Everything in this 205 g folding quadcopter hangs on this piece. Millimetres from the ground under the rotors' centre, y to the nose.

Body half widths: tail 35, waist 26.8, nose 38.
Belly at z 9; 1.7 screws (±23.5,−51), (±25,65), (±63.3,80.2), (±55.5,−74), the last four on its posts at z 13.7.
Roof at z 29, bosses at z 30; 1.7 screws from below, (±25,−32), (±27,44), (±12,66.5).
Arms, 13 wide, z 14–24.5, hinged on the rear edge in front and on the centre line behind, two detent bumps reaching 6.1 from each pivot: pivots (±66.3,69.4), (±58,−66); 4.8 pins to z 26.8, 40 N sideways each; open stops take 0.54 N·m at 34° ahead and 39° behind abeam; fold 145° and 130° to the waist.
Belly's detent pillars, 3.95 holes, z 21.4–23.2: (±42.9,60.3), (±40.7,−47.8).
Battery: 33.4 wide, to z 19.7, y −74 to 11; tail cap 33.6 wide, to z 34.8.
Flight board: z 24.4, 1.4 screws (±15,6), (±15,58); its battery plug, 14 × 6 over the flange, hangs down at y 11.2–17.2. Leads rise to it with their plugs: motors' (±27,55), (±27,−42), video's (21.5,24).
Nose piece: from y 77, 1.4 screws (±9.5,83), z 25.7; 7.2 receiver tube from y 89.5, z 24.2.
Camera trunnions: 4 mm, y 89.2, z 11.5.
Infrared parts, 3 mm: (±27,−66.6,15) turned 40°, (0,−70,29.4).

Dry use; 100,000 yearly.

One ABS moulding holds all these places to each other, and 100,000 a year pays for its tool. It parts at the belly seam and draws straight up and down.

A deck at z 20 lies just over the battery and carries the board's posts. Large windows lighten it. Walls are 0.9 mm with 0.6° draft.

The four shoulders are boxes, 22 mm wide and hollow from below, cut away where the arms sweep. Under each roof a ring takes the arm's pin with 0.2 mm of play. At 40 N it bears about 40 / (4.8 × 1.75) = 5 MPa. A rib runs from the ring to a peg in the detent pillar, so the roof doesn't carry the push alone. The screw boss beside each pivot also serves as the open stop, or backs it.

The roof screws rise through hollow wells, reached from below. The camera saddles are only upper halves, so the trunnions can be laid in before the shells close.

The model, in build123d:

```python
"""Lower shell."""

import functools
import math
from typing import NamedTuple
from build123d import *

WALL = 0.9
RIB, LUG = 1, 1.2
DRAFT = 0.6
SLOPE = math.tan(math.radians(DRAFT))
GLUE = 0.08
LEAD_IN = 0.3
DRIVER_D = 4.3  # well for a PH0 driver
WELL_D = 6.3
BODY_PILOT, BODY_CLEAR, BODY_BOSS = 1.35, 1.9, 3.8  # for 1.7 screws
SMALL_PILOT = 1.1
SMALL_BOSS = 3.2
SPLIT = 9
DECK = 20
EAVE = 29
DECK_TOP = DECK + WALL
TAIL, CHEEK, NOSE = -74.3, 77, 94
AFT_PLAN = [(17.8, TAIL, 2), (33.6, -61, 3), (35, -26, 3), (26.8, -17.5, 2), (26.8, 26.5, 2)]
HULL_PLAN = [*AFT_PLAN, (38, 36.3, 2.5), (35.5, CHEEK, 0), (18.5, NOSE, 0)]
DECK_END, DECK_TONGUE = 70.8, (14, 92.6)
DECK_WINDOWS, SPRUE_AT = [(15.5, -63, -37), (15.5, -34, -6), (11, 0, 24), (11, 28, 54), (7.5, 58, 78)], (0, -3)  # half width, from, to
SIDE_WINDOWS = [(19.5, 24, -16, 0), (19.5, 24, 3, 16), (14, 21, 34, 52), (23.5, 33, 35, 39.4), (27.2, 31.5, -59, -49.5)]
TUNNEL_HALF, TUNNEL_END = 17, 11
NICHE_AT = (27, -66.6)
NICHE_TURN = 40
NICHE_HALF = 4
NICHE_DEPTH = 3.2
ROOF_SCREWS = [(25, -32), (27, 44), (12, 66.5)]
ROOF_JOINT = 30  # level at which the upper shell's bosses stand on the deck's wells
BELLY_SCREWS = [(23.5, -51), (25, 65)]
FASCIA_SCREWS, FASCIA_LUG = [(9.5, 83)], 25.7
FRONT_WIRE_HOLE, REAR_WIRE_HOLE, WAIST_WIRE_HOLE, PLUG_WINDOW = (27, 55), (27, -42), (21.5, 24), (6.5, 8.5)  # the plugs pass these
LED_D, LED_FLANGE, LED_LEADS = 3, 1, 4  # T-1 leaded lamp
NOSE_EYE_BACK = 89.5
TAIL_EYE, TAIL_EYE_BACK = 29.4, -69.9
EMITTER_LEVEL = 15
CRADLE_BACK = 5.6
CAMERA_PIVOT = (89.2, 11.5)
CAMERA_BAY = 11.6
TRUNNION_D = 4
SADDLE_PLAY = 0.25
ROTOR_SPACING = 200
FRONT_ARM, FRONT_SWEEP, REAR_ARM, REAR_SWEEP = 47, 34, 54, 39
SHOULDER_HALF, SHOULDER_TIP, SHOULDER_ROOT, SHOULDER_TOP = 11, 8, -42, 28
SHOULDER_CHAMFER, HINGE_CHAMFER = 5.5, 3.5
BEAM_HALF, BEAM_BOTTOM, BEAM_TOP = 6.5, 14, 24.5
FRONT_PIVOT, FRONT_FOLD, REAR_FOLD = (2, -BEAM_HALF), 145, 130
PIVOT_PLAY = 0.2
UPPER_PIN = 4.8
UPPER_RING = 7
FRONT_SLOT_TURN = 28
STOP_WALL_END = 7.2
FRONT_BOSS, REAR_BOSS, BOSS_FOOT = (3.5, 10.6), (3, 7.8), BEAM_BOTTOM - 0.3  # the boss of the shoulder's screw is also the open stop, or stands right behind it
FRONT_DETENT, REAR_DETENT = 5, 90 - REAR_FOLD / 2  # degrees from the arm's line to the axes in which PILLAR_AT is given
BUMP_TIP = 6.1
PILLAR_AT = (-24, 7.6)
PILLAR_JOINT = 21.4
BLADE_POSE = 45
CAP_BACK = -72.5
FLIGHT_AT = (0, 32, 24.4)
FLIGHT_SCREWS = [(15, 6), (15, 58)]
SUB, AND = Mode.SUBTRACT, Mode.INTERSECT
UP = (Align.CENTER, Align.CENTER, Align.MIN)
AHEAD = Plane((0, 0, 0), (-1, 0, 0), (0, 1, 0)).location  # sketches across the body, raised toward the nose
ABEAM = Plane.YZ.location  # sketches in side view, raised to the right


class Corner(NamedTuple):
    """One of the four arms: side is 1 on the right, end is 1 at the front."""

    name: str
    side: int
    end: int

    @property
    def length(self):
        return FRONT_ARM if self.end > 0 else REAR_ARM

    @property
    def hand(self):
        """1 where the rotor turns anticlockwise from above, and the shoulder is closed on its anticlockwise side."""
        return self.side * self.end

    @property
    def shaft(self):
        return Pos(self.side * ROTOR_SPACING / 2, self.end * ROTOR_SPACING / 2)

    @property
    def pod(self):
        sweep = self.end * (FRONT_SWEEP if self.end > 0 else REAR_SWEEP)
        return self.shaft * Rot(0, 0, sweep if self.side > 0 else 180 - sweep)

    @property
    def shoulder(self):
        return self.pod * Pos(-self.length, 0)

    @property
    def knuckle(self):
        """The pivot in the arm's own coordinates."""
        u, v = FRONT_PIVOT if self.end > 0 else (0, 0)
        return Pos(u - self.length, v * self.hand)

    @property
    def pivot(self):
        return self.pod * self.knuckle

    @property
    def fold(self):
        return FRONT_FOLD if self.end > 0 else REAR_FOLD

    @property
    def boss(self):
        u, v = FRONT_BOSS if self.end > 0 else REAR_BOSS
        return self.pivot * Pos(u, v * self.hand)

    @property
    def slot_turn(self):
        return FRONT_SLOT_TURN if self.end > 0 else 0

    @property
    def detent_turn(self):
        return FRONT_DETENT if self.end > 0 else REAR_DETENT

    @property
    def detent(self):
        return self.pivot * Rot(0, 0, self.hand * self.detent_turn)

    @property
    def pillar(self):
        return self.detent * Pos(PILLAR_AT[0], PILLAR_AT[1] * self.hand)

    @property
    def rotor(self):
        return self.shaft * Rot(0, 0, -self.hand * BLADE_POSE)

    def handed(self, plan):
        return [(u, v * self.hand, r) for u, v, r in plan]


CORNERS = [Corner("front right", 1, 1), Corner("front left", -1, 1), Corner("rear left", -1, -1), Corner("rear right", 1, -1)]
NICHES = [Pos(s * NICHE_AT[0], NICHE_AT[1]) * Rot(0, 0, s * NICHE_TURN) for s in (1, -1)]  # y runs into the body


def polar(r, angle):
    return r * math.cos(math.radians(angle)), r * math.sin(math.radians(angle))


def pairs(places):
    return [(s * x, y) for x, y in places for s in (1, -1)]


def both(half):
    return [*half, *((-x, y, r) for x, y, r in reversed(half))]


def rect(x0, x1, y0, y1, r=0.0):
    return [(x0, y0, r), (x1, y0, r), (x1, y1, r), (x0, y1, r)]


def outline(plan, inset=0.0):
    """The face through corners (x, y, radius), with every side moved in by inset."""
    if sum(a[0] * b[1] - b[0] * a[1] for a, b in zip(plan, plan[1:] + plan[:1])) < 0:
        plan = plan[::-1]
    points, turns = [Vector(x, y) for x, y, _ in plan], []
    for k, here in enumerate(points):
        come, go = (here - points[k - 1]).normalized(), (points[(k + 1) % len(points)] - here).normalized()
        turn = math.atan2(come.cross(go).Z, come.dot(go))
        inward = Vector(0, 0, 1).cross(come + go).normalized()
        corner = here + inward * (inset / math.cos(turn / 2))
        radius = max(plan[k][2] - math.copysign(1, turn) * inset, 0.2) if plan[k][2] else 0
        reach, bulge = radius * abs(math.tan(turn / 2)), math.copysign(radius / math.cos(turn / 2) - radius, turn)
        turns.append((corner - come * reach, corner + inward * bulge, corner + go * reach, radius))
    edges = []
    for (start, middle, end, radius), following in zip(turns, turns[1:] + turns[:1]):
        edges += [Edge.make_three_point_arc(start, middle, end)] if radius else []
        edges.append(Edge.make_line(end, following[0]))
    return Face(Wire(edges))


def stepped(plan, levels, at=Location(), mode=Mode.ADD):
    """The plan lofted straight through levels (height, inset)."""
    return loft([at * Pos(0, 0, z) * outline(plan, inset) for z, inset in levels], ruled=True, mode=mode)


def drafted(plan, z0, z1, inset=0.0, at=Location(), mode=Mode.ADD, draft=1):
    """The plan extruded from z0 to z1; it narrows on the way (draft 1), widens (-1) or stays (0)."""
    if not draft:
        return extrude(at * Pos(0, 0, z0) * outline(plan, inset), z1 - z0, dir=Plane(at).z_dir, mode=mode)
    return stepped(plan, [(z0, inset), (z1, inset + draft * SLOPE * abs(z1 - z0))], at, mode)


def block(length, width, z0, z1, at=Location(), mode=Mode.ADD, r=0.0):
    drafted(rect(-length / 2, length / 2, -width / 2, width / 2, r), z0, z1, at=at, mode=mode, draft=0)


def posts(places, d, z0, z1, at=Location(), mode=Mode.ADD, draft=1, tip=None):
    """Round posts or holes, d across at z0, and drafted toward z1 or ending tip across."""
    high = abs(z1 - z0)
    tip = d - 2 * draft * SLOPE * high if tip is None else tip
    with Locations([at * Pos(x, y, z0) * Rot(0 if z1 > z0 else 180, 0, 0) for x, y in places]):
        return Cone(d / 2, tip / 2, high, align=UP, mode=mode) if tip != d else Cylinder(d / 2, high, align=UP, mode=mode)


def holes(places, d, z0, z1, at=Location()):
    return posts(places, d, z0, z1, at, SUB, draft=0)


def lead_ins(places, d, mouth, inward, at=Location()):
    """Chamfers the mouths of holes that run from a level, up (1) or down (-1)."""
    return posts(places, d + 2 * LEAD_IN, mouth, mouth + inward * (LEAD_IN + 0.1), at, SUB, tip=d - 0.2)


def mirrored(plan, side):
    return [(side * x, y, r) for x, y, r in plan]


CENTRE = [(0, 0)]
HULL = both(HULL_PLAN)
PIVOTS = [tuple(corner.pivot.position)[:2] for corner in CORNERS]
PILLARS = [tuple(corner.pillar.position)[:2] for corner in CORNERS]
BOSSES = [tuple(corner.boss.position)[:2] for corner in CORNERS]


def shoulder_plan(corner):
    tip, half, far = SHOULDER_TIP, SHOULDER_HALF, SHOULDER_CHAMFER
    near = HINGE_CHAMFER if corner.end > 0 else far
    return corner.handed([(SHOULDER_ROOT, -half, 0), (tip - near, -half, 0), (tip, near - half, 0), (tip, half - far, 0), (tip - far, half, 0), (SHOULDER_ROOT, half, 0)])


def cut_out(corner):
    """The way that an arm sweeps out of its shoulder; the folded arm stops on its inner end."""
    # A front shoulder is closed up to its corner, which the round knuckle fills
    lean = SLOPE * (BEAM_BOTTOM - SPLIT) + 0.02
    inner, outer = (lean, STOP_WALL_END) if corner.end > 0 else (BEAM_HALF + lean, BEAM_HALF + lean)
    (a, b), (c, d) = polar(inner, -corner.fold - 90), polar(24, -corner.fold)
    return corner.handed([(0, outer, 0), (a, b, 0), (a + c, b + d, 0), (14, b + d, 0), (14, outer, 0)])


def shoulder_room(corner, inset=WALL):
    """The hollow of one shoulder: open to the body below the deck, and closed by the body's wall above it."""
    with BuildPart() as room:
        stepped(shoulder_plan(corner), [(SPLIT, inset), (SHOULDER_TOP - 2 - inset / 3, inset + 0.18), (SHOULDER_TOP - inset, 1.5 + inset / 2)], corner.shoulder)
        drafted(HULL, DECK + WALL - inset, EAVE, WALL - inset + 0.1, mode=SUB, draft=-1)
    return room.part


def hinge_room(corner):
    """What an arm and its two bumps sweep."""
    with BuildPart() as room:
        drafted(cut_out(corner), SPLIT, BEAM_TOP + 0.4, at=corner.pivot)
        posts(CENTRE, 2 * BUMP_TIP + 0.8, SPLIT, BEAM_TOP + 0.4, corner.pivot)
    return room.part


def stop_boss(corner):
    with BuildPart() as boss:
        posts(CENTRE, BODY_BOSS + 0.1, BOSS_FOOT, SHOULDER_TOP, corner.boss, draft=-1)
        add(shoulder_room(corner, WALL / 2), mode=AND)
    return boss.part


def cradle_slot(place):
    """The round-bottomed slot in which a corner emitter lies, and the way down to it through the deck."""
    with BuildPart() as slot:
        posts([(0, EMITTER_LEVEL)], LED_D + GLUE, NICHE_DEPTH - 0.6, CRADLE_BACK + 0.6, place * AHEAD, draft=0)
        drafted(rect(-(LED_D + GLUE) / 2, (LED_D + GLUE) / 2, NICHE_DEPTH - 0.6, CRADLE_BACK + 0.6), EMITTER_LEVEL, DECK, at=place, draft=-1)
        drafted(rect(-2.2, 2.2, 1.3, CRADLE_BACK + LED_FLANGE + LED_LEADS + 0.5), DECK, DECK_TOP, at=place, draft=0)
    return slot.part


def niche(depth=0.0, side=0.0, outside=-1.0):
    return rect(-NICHE_HALF - side, NICHE_HALF + side, outside, NICHE_DEPTH + depth)


def saddle(side):
    return rect(side * CAMERA_BAY, side * (CAMERA_BAY + LUG), CAMERA_PIVOT[0] - 4, DECK_TONGUE[1] - 0.3)


def open_nose(mode=SUB):
    half, front = DECK_TONGUE
    nose = both([(half, front, 0), (half, DECK_END + 3, 0), (half + 3, DECK_END, 0), (33, DECK_END, 0), (33, CHEEK - 0.1, 0), (42, CHEEK - 0.1, 0), (42, NOSE + 2, 0)])
    stepped(nose, [(SPLIT, 0), (EAVE, -SLOPE * (EAVE - SPLIT))], mode=mode)


def battery_door():
    return rect(-TUNNEL_HALF, TUNNEL_HALF, TAIL - 2, CAP_BACK)


@functools.cache
def make_lower_shell():
    ring_foot, ceiling = BEAM_TOP + 0.25, SHOULDER_TOP - WALL
    with BuildPart() as shell:
        drafted(HULL, SPLIT, EAVE)
        for corner in CORNERS:
            stepped(shoulder_plan(corner), [(SPLIT, 0), (SHOULDER_TOP - 2, 0.18), (SHOULDER_TOP, 1.5)], corner.shoulder)
        drafted(HULL, DECK_TOP, EAVE + 1, WALL + 0.2, mode=SUB, draft=-1)
        drafted(HULL, SPLIT, DECK, WALL, mode=SUB)
        add([shoulder_room(corner) for corner in CORNERS], mode=SUB)
        # Open nose and tail
        open_nose()
        drafted(rect(-4.4, 4.4, NOSE_EYE_BACK - 2, NOSE, 1), DECK - 1, DECK_TOP + 1, mode=SUB, draft=0)
        for side in (1, -1):
            drafted(rect(side * (TUNNEL_HALF + 0.1), side * (TUNNEL_HALF + RIB), TAIL + 1, TUNNEL_END), DECK - 3, DECK, draft=-1)  # guide the battery
        drafted(battery_door(), SPLIT, EAVE, mode=SUB, draft=-1)
        # Hinges: the stop's boss, and a ring for each arm's upper pin, ribbed to the peg in the belly's detent pillar
        add([hinge_room(corner) for corner in CORNERS], mode=SUB)
        add([stop_boss(corner) for corner in CORNERS])
        posts(BOSSES, BODY_PILOT + 0.1, BOSS_FOOT, ceiling - 1, mode=SUB)
        posts(PIVOTS, UPPER_RING, ring_foot, ceiling, draft=-1)
        posts(PILLARS, BODY_BOSS, PILLAR_JOINT, ceiling, draft=-1)
        for corner in CORNERS:
            along = corner.pillar.position - corner.pivot.position
            drafted(rect(0, along.length, -WALL / 2, WALL / 2), ring_foot, ceiling, at=Plane(corner.pivot.position, along, (0, 0, 1)).location, draft=0)
        holes(PIVOTS, UPPER_PIN + PIVOT_PLAY, ring_foot, ceiling)
        lead_ins(PIVOTS, UPPER_PIN + PIVOT_PLAY, ring_foot, 1)
        posts(PILLARS, BODY_BOSS - 2 * WALL, PILLAR_JOINT, ceiling, mode=SUB)
        # Corner windows with the emitters' cradles, and camera saddles
        for place in NICHES:
            drafted(niche(RIB + 0.2, RIB, 0.6), SPLIT, DECK, at=place, draft=-1)
            drafted(rect(-2.6, 2.6, NICHE_DEPTH, CRADLE_BACK), EMITTER_LEVEL - 2.6, DECK, at=place, draft=-1)
            drafted(niche(), SPLIT, DECK, at=place, mode=SUB)
        add([cradle_slot(place) for place in NICHES], mode=SUB)
        for side in (1, -1):
            drafted(saddle(side), CAMERA_PIVOT[1], DECK, draft=-1)
        holes([CAMERA_PIVOT], TRUNNION_D + SADDLE_PLAY, -20, 20, ABEAM)
        # Bosses, posts and wells
        posts(pairs(BELLY_SCREWS), BODY_BOSS, SPLIT, DECK, draft=-1)
        posts(pairs(BELLY_SCREWS), BODY_PILOT + 0.05, SPLIT, SPLIT + 7, mode=SUB)
        posts(pairs(ROOF_SCREWS), WELL_D, ROOF_JOINT, DECK_TOP, draft=-1)
        posts(pairs(ROOF_SCREWS), DRIVER_D, ROOF_JOINT - WALL, DECK, mode=SUB, draft=-1)
        holes(pairs(ROOF_SCREWS), BODY_CLEAR, DECK, ROOF_JOINT)
        for places, top in ((FLIGHT_SCREWS, FLIGHT_AT[2]), (FASCIA_SCREWS, FASCIA_LUG)):
            posts(pairs(places), SMALL_BOSS, top, DECK_TOP, draft=-1)
            holes(pairs(places), SMALL_PILOT, top - 3.6, top)
        drafted(rect(-2.7, 2.7, TAIL_EYE_BACK - 2.2, TAIL_EYE_BACK), DECK_TOP, TAIL_EYE)
        holes([(0, TAIL_EYE)], LED_D + GLUE, TAIL_EYE_BACK - 3, TAIL_EYE_BACK + 1, AHEAD)
        # Ways for the leads
        for x, y in pairs([FRONT_WIRE_HOLE, REAR_WIRE_HOLE, WAIST_WIRE_HOLE]):
            block(*PLUG_WINDOW, DECK, DECK_TOP, Pos(x, y), SUB, 1)
        for half, y0, y1 in DECK_WINDOWS:
            drafted(rect(-half, half, y0, y1, 3), DECK, DECK_TOP, mode=SUB, draft=0)
        for window in SIDE_WINDOWS:
            for side in (1, -1):
                drafted(mirrored(rect(*window, 2), side), DECK, DECK_TOP, mode=SUB, draft=0)
        posts([SPRUE_AT], 2.4, DECK_TOP, ROOF_JOINT, tip=2.2)  # sprue stub
    return shell.part


result = make_lower_shell()
```
